A cable chain runs in a steel tray along the side of a router table, and three brackets carry that tray from the legs. Take the leg's outer face as the datum; it is flat, steel and 100 mm wide. The tray's floor is 2 mm thick and lies level from 70 to 185 mm out. Its fixing hole, 6.6 mm, is 81 mm out, on the leg's centre line, so that the screw head stays beside the chain.

Tray, chain and cables weigh under 20 kg in all. Allow for someone leaning on the outer edge with 500 N over one bracket. Screws must go in from above, as the underside is hard to reach. 300 a year.

The person leaning sets the strength, not the chain. I take a 40 x 40 x 6 mm angle in S235, sawn to 185 mm so that it supports the tray's full width, and weld it to the leg. One flange lies flat under the tray and the other hangs down as the stiffener. With 500 N at the tip the root sees 500 x 185 = 92,500 N mm, which gives about 50 MPa.

A flat bar of the same 6 mm would reach several times that stress. The tray's screw needs a thread that can be reached from above, so the flat flange is tapped M6 right through, 81 mm from the leg and in the middle of its width. Six turns are enough to hold a tray down.

CAD program (FreeCAD, mm):

```python
"""Tray arm. An angle, with its corner on the x axis and the tray on y = 0; it starts on the leg at x = 0. y points down, and the leg's centre line is at z = 20."""

import FreeCAD as App
import Part
from FreeCAD import Vector

SIDE_W = 100
SIDE_X = 870
SIDE_IN = SIDE_X - SIDE_W / 2
TRAY_X = 947.5
TRAY_W = 115
TRAY_SCREW_X = 901
TRAY_ARM_W, TRAY_ARM_T = 40, 6

length = TRAY_X + TRAY_W / 2 - SIDE_IN
arm = Part.makeBox(length, TRAY_ARM_T, TRAY_ARM_W)
arm = arm.fuse(Part.makeBox(length, TRAY_ARM_W, TRAY_ARM_T)).removeSplitter()
hole = Part.makeCylinder(
    6 / 2,
    TRAY_ARM_T,
    Vector(TRAY_SCREW_X - SIDE_IN, 0, TRAY_ARM_W / 2),
    Vector(0, 1, 0),
)
arm = arm.cut(hole)

result = arm
Part.show(result)
```
